To shut a valve without power, a person turns this part on a fixed brass column and so drives a cross pin 5.5 mm downward. The column has a 25 mm shoulder, 13 mm below a fixed plate, which must end the travel, and an M22 x 1.5 thread from 2.5 mm above the shoulder up to the plate. The pin is 4.9 mm square and 26 mm long, lies loose in a slot across the column, and must not slide out sideways. The slot is 5.2 mm wide and cuts through the column's thread up to 5.5 mm below the plate. When the part is wound up against the plate above, the pin's top lies 7.5 mm below that plate and must be free by 0.5 mm. With the part left there, the valve's powered stroke takes the pin 3 mm down. Two round levers, 5.5 mm across, enter from below at 17.5 mm from the axis. The thrust is 860 N and the torque 3.5 N m. Ten a year.

Thread and pocket share an axis, so the nut is turned from brass bar in one setting. Greased brass also suits a slow hand thread, and takes silver solder for the levers.

The thread is 7 mm long. At the shoulder 4.5 mm of it, three turns, still engages. The column's slot takes 16% of each turn, so 860 N presses the flanks with about 6.4 MPa. Four turns give 6 mm of travel: 0.5 free and 5.5 with the pin.

Below the thread is a pocket, 27 mm across and 8.5 mm deep. Its roof pushes the pin's ends, and its wall stands 0.5 mm beyond each of them, so the pin needs no clip. After the powered stroke the pin's underside is 8.4 mm below the roof, still within the pocket. The pocket also passes over the 25 mm column, until its roof lands on the shoulder.

The levers sit in two holes of 5.6 mm, 10 mm deep, with 0.1 mm for solder. They leave 1.2 mm of wall to the pocket and 6.2 mm to the 53 mm rim.

The part in CadQuery (millimetres):

```python
"""Hand nut. z = 0 is its lower face, where the pocket opens; its top face meets the plate above when wound up."""

import cadquery as cq

LEAD_IN = 0.5  # chamfer of the rim and the pocket's mouth
SOLDER_PLAY = 0.1  # in a seat that is soldered
HAND_NUT_D = 53
HAND_NUT_H = 15.5
HAND_M = 22
HAND_POCKET_D = 27
HAND_POCKET = 8.5
LEVER_D, LEVER_X, LEVER_SEAT = 5.5, 17.5, 10

nut = (
    cq.Workplane("XY")
    .circle(HAND_NUT_D / 2)
    .extrude(HAND_NUT_H)
    .faces("|Z")
    .edges()
    .chamfer(LEAD_IN)
    .faces(">Z")
    .workplane()
    .hole(HAND_M)
    .faces("<Z")
    .workplane()
    .hole(HAND_POCKET_D, HAND_POCKET)
    .faces("<Z")
    .edges(cq.selectors.RadiusNthSelector(0))
    .chamfer(LEAD_IN)
    .faces("<Z")
    .workplane()
    .pushPoints([(LEVER_X, 0), (-LEVER_X, 0)])
    .hole(LEVER_D + SOLDER_PLAY, LEVER_SEAT)
)

result = nut
```
